Close the connector end of a camera housing for 6,000 m of seawater, 61 MPa. Take z = 0 at the tube's end, with the tube below. The tube is 127 mm outside, with a 101.6 H7 seal bore whose mouth opens to 104 mm over the first 4 mm. It has four M5 threads on a 114.3 mm circle. The seal is a size 240 O-ring, 94.84 x 3.53, with a 1.4 mm back-up ring.

Outside, the piece carries two 7/16-20 UNF connectors with 22 mm locking sleeves, an M8 x 1 vent plug and a 30 mm zinc button on an M6 stud. Serrated washers under the four M5 screws bond the tube to the cap and its zinc. Inside, the camera's chassis hangs from two M4 screws at x = ±13, y = 3, with its foot at z = -16. The crew must be able to draw a stuck one without prying. One a year.

Pressure bends this cap like a round plate resting on the tube's end. With a 30 mm floor and support at a 58 mm radius, the stress at the centre is about 1.24 x 61 x 58² / 30² = 283 MPa. A 20 mm floor would see 636, above the 440 or so of 7075-T6 in thick bar. Holes raise the stress locally, so a pressure test must confirm it.

It is turned from bar: a 14 mm flange and a 22 mm spigot, 101.44 mm across to leave room for hard anodising. A groove 6.2 mm wide holds both rings and squeezes the cord by a fifth. The spigot's root has a 2.5 mm round relief, which ends at 104 mm, where the tube starts to bear.

A shallow recess, 84 mm across, brings the inner face to z = -16 for the chassis. Connectors and vent sit at a 34 mm radius, clear of the zinc and off the most bent spot. Two M4 jacking threads push the cap out. Hard anodising insulates, so the M6 thread and the seats under the M5 screws' washers are masked and stay bare; otherwise the zinc can't protect cap and tube.

The model, in CadQuery:

```python
"""Camera cap."""

import math
import cadquery as cq

HOUSING_D = 127
SEAL_BORE = 101.6
CAP_T, CAP_SPIGOT, CAP_RECESS_D, CAP_RECESS = 14, 22, 84, 6
CAP_PLAY = 0.16  # hard anodising on bore and spigot takes up 0.1 of it
CAP_BOLT_R = 57.15
CAP_GROOVE = (6.2, 2.8)
CAP_GROOVE_Z = -16
SEAL_MOUTH = (1.2, 4)  # the bore's lead-in, across and along: it opens to 104 for a ring of 103.3 at most
CAP_RELIEF_R = 2.5  # a round relief at the spigot's root; it runs out where the tube's end starts to bear
CAP_ANODE_STUD = (6, 8)
PORT_D, PORT_R = 11.11, 34  # 7/16-20 UNF bulkhead connectors
CAMERA_PORTS = (60, 180)
VENT_D, VENT_ANGLE = 8, 120  # off centre, where the cap is bent less
CHASSIS_SCREW = (13, 3)
CAP_FLOOR = CAP_RECESS - CAP_SPIGOT
BOTH = (-1, 1)
CLEARANCE = {3: 3.4, 4: 4.5, 5: 5.5, 6: 6.6, 8: 9, 10: 11, 12: 13}
COARSE = {3: 0.5, 4: 0.7, 5: 0.8, 6: 1, 8: 1.25}


def tap_drill(d, depth):
    """Diameter and depth of the drill for a tapped hole."""
    return round((d - COARSE[d]) * 10 + 0.1) / 10, depth + 3 * COARSE[d]


def on_circle(r, angles):
    return [(r * math.cos(math.radians(a)), r * math.sin(math.radians(a))) for a in angles]


SQUARE = (45, 135, 225, 315)
LEAD_IN = (0.6, 2)  # the spigot's lead-in: across, along

CAP_RELIEF_AT = (SEAL_BORE / 2 + SEAL_MOUTH[0], -CAP_RELIEF_R)
CAP_GROOVE_D = SEAL_BORE - 2 * CAP_GROOVE[1]
CHASSIS_SCREWS = [(s * CHASSIS_SCREW[0], CHASSIS_SCREW[1]) for s in BOTH]

housing_r = HOUSING_D / 2
spigot_r = (SEAL_BORE - CAP_PLAY) / 2
relief_x, relief_z = CAP_RELIEF_AT
relief_end = relief_z - math.sqrt(CAP_RELIEF_R**2 - (relief_x - spigot_r) ** 2)

# flange, relief at the spigot's root, spigot, recess
cap = (
    cq.Workplane("XZ")
    .moveTo(0, CAP_T)
    .lineTo(housing_r - 1, CAP_T)
    .lineTo(housing_r, CAP_T - 1)
    .lineTo(housing_r, 0)
    .lineTo(relief_x, 0)
    .threePointArc((relief_x - CAP_RELIEF_R, relief_z), (spigot_r, relief_end))
    .lineTo(spigot_r, LEAD_IN[1] - CAP_SPIGOT)
    .lineTo(spigot_r - LEAD_IN[0], -CAP_SPIGOT)
    .lineTo(CAP_RECESS_D / 2, -CAP_SPIGOT)
    .lineTo(CAP_RECESS_D / 2, CAP_FLOOR)
    .lineTo(0, CAP_FLOOR)
    .close()
    .revolve(360, (0, 0), (0, 1))
)

groove = (
    cq.Workplane("XY", origin=(0, 0, CAP_GROOVE_Z))
    .circle(housing_r)
    .circle(CAP_GROOVE_D / 2)
    .extrude(CAP_GROOVE[0])
)
cap = cap.cut(groove)

# holes from the outer face; threads are plain, at their major diameter
stud_d, stud_depth = CAP_ANODE_STUD[0], CAP_ANODE_STUD[1] + 2
stud_core, stud_drill = tap_drill(stud_d, stud_depth)
cap = (
    cap.copyWorkplane(cq.Workplane("XY", origin=(0, 0, CAP_T)))
    .pushPoints(on_circle(CAP_BOLT_R, SQUARE))
    .hole(CLEARANCE[5])
    .pushPoints(on_circle(CAP_BOLT_R, (90, 270)))  # jacking screws draw the cap
    .hole(4)
    .pushPoints(on_circle(PORT_R, CAMERA_PORTS))
    .hole(PORT_D)
    .pushPoints(on_circle(PORT_R, [VENT_ANGLE]))
    .hole(VENT_D)
    .pushPoints([(0, 0)])
    .cboreHole(stud_core, stud_d, stud_depth, stud_drill)
)

# chassis screws, from the recess's floor
chassis_core, chassis_drill = tap_drill(4, 8)
cap = (
    cap.copyWorkplane(cq.Workplane("XY", origin=(0, 0, CAP_FLOOR)))
    .pushPoints(CHASSIS_SCREWS)
    .circle(4 / 2)
    .cutBlind(8)
    .pushPoints(CHASSIS_SCREWS)
    .circle(chassis_core / 2)
    .cutBlind(chassis_drill)
)

result = cap
```
